- Connects a bought levelling foot to a corner of a welded steel frame.
- Above: the flat underside of 47.6 mm square steel tube, wall 1.5 mm. The joint is permanent. Two such tubes meet here in a mitre, and its welded seam crosses the middle of the boss's seat.
- Below: the foot's M8 stud, with a 4 mm lock nut against the boss. Screwed fully in, the stud reaches 21 mm past the nut.
- The foot must screw out 13 mm and still hold by one thread diameter.
- Load: up to 380 N downward, when two feet carry the robot and a leaning student.
- Indoor bench. 40 are needed a year.

A 1.5 mm tube wall can't hold an M8 thread, so the thread needs its own piece of weldable steel. S235 bright bar of 22.2 mm is drilled, tapped and parted off at 22 mm. That leaves 1 mm between the fully entered stud and the tube.

The lower 12 mm are threaded. The upper 10 mm are opened to 9 mm, which keeps the thread away from the weld's heat and lets the stud pass. With the foot screwed out 13 mm, 8 mm of stud remain in the thread, one diameter. The upper rim has a 0.5 mm chamfer. The full bar diameter gives about 70 mm of weld around the boss, to spread the load into the thin wall. The mitre's seam is ground flush first, so that the boss sits flat.

The model, in FreeCAD:

```python
"""Foot boss."""

import FreeCAD as App
import Part
from FreeCAD import Vector

BOSS_D = 22.225
BOSS_HEIGHT = 22
BOSS_RELIEF = (9, 10)  # keeps the thread away from the weld
FOOT_THREAD = 8
EDGE = 0.5  # chamfer of the upper rim

boss = Part.makeCylinder(BOSS_D / 2, BOSS_HEIGHT)
rim = [e for e in boss.Edges if e.CenterOfMass.z > BOSS_HEIGHT - 0.01]
boss = boss.makeChamfer(EDGE, rim)

hole = Part.makeCylinder(FOOT_THREAD / 2, BOSS_HEIGHT + 2, Vector(0, 0, -1))
relief = Part.makeCylinder(
    BOSS_RELIEF[0] / 2, BOSS_RELIEF[1] + 1, Vector(0, 0, BOSS_HEIGHT - BOSS_RELIEF[1])
)
boss = boss.cut(hole).cut(relief)

result = boss
Part.show(result)
```
